- Ties two sections of an underwater vehicle's tubular hull together across their seam, from outside. Six stand evenly round the hull.
- Datum: the middle of the seam, on the link's centreline.
- Seats: one flat across both sections, 47 x 12 mm with round ends, 113 mm from the hull's axis. The hull's radius is 115 mm. Both sections are painted aluminium 6061-T6, with zinc anodes.
- Threads in the seats: M4, at 7.5 and 17 mm to each side of the seam.
- A lifting arm passes over one link, 121 mm from the axis. Screw heads must clear it.
- Worst load: about 500 N of pull along one link, when the vehicle is snatched up from behind the seam.
- The spigot inside the seam takes side loads, and sea pressure closes the joint at depth.
- Salt water, wet deck. 240 a year.

A flat strap does this job: the load is a straight pull and the seat is flat. I laser-cut it from 3 mm stainless steel 316, which needs no paint in salt water, and tumble and passivate it. Wet and bare against the aluminium, it would make the seat corrode, so the link is bedded on sealant and its screws are set in zinc paste.

It is 46 x 11 mm with round ends, so it drops into its seat with 0.5 mm all round. Four 4.5 mm holes match the threads. The weakest section is across a hole: (11 - 4.5) x 3 = 19.5 mm². At 500 N that is 26 MPa, far below the 200 MPa or so at which 316 yields. Two screws on each side share the pull, 250 N each.

The top lies 116 mm from the axis, 1 mm above the hull. Button heads 2.2 mm high reach 118.2 mm and leave 2.8 mm under the lifting arm.

CAD program (FreeCAD, mm):

```python
"""Joint link."""

import FreeCAD as App
import Part
from FreeCAD import Vector

CLEARANCE = {4: 4.5}  # ISO 273 medium holes

LINK_L = 46
LINK_W = 11
LINK_T = 3
LINK_SCREWS = (-17, -7.5, 7.5, 17)


def pierce(face, points, d):
    holes = [Part.Face(Part.Wire(Part.Circle(Vector(x, y, 0), Vector(0, 0, 1), d / 2).toShape()))
             for x, y in points]
    return face.cut(holes)


def joint_link_blank():
    r = LINK_W / 2
    c = LINK_L / 2 - r
    slot = Part.Wire([
        Part.LineSegment(Vector(-c, -r, 0), Vector(c, -r, 0)).toShape(),
        Part.Arc(Vector(c, -r, 0), Vector(c + r, 0, 0), Vector(c, r, 0)).toShape(),
        Part.LineSegment(Vector(c, r, 0), Vector(-c, r, 0)).toShape(),
        Part.Arc(Vector(-c, r, 0), Vector(-c - r, 0, 0), Vector(-c, -r, 0)).toShape(),
    ])
    return pierce(Part.Face(slot), [(x, 0) for x in LINK_SCREWS], CLEARANCE[4])


blank = joint_link_blank()
thickness = LINK_T

piece = blank.extrude(Vector(0, 0, thickness))

result = piece
Part.show(result)
```
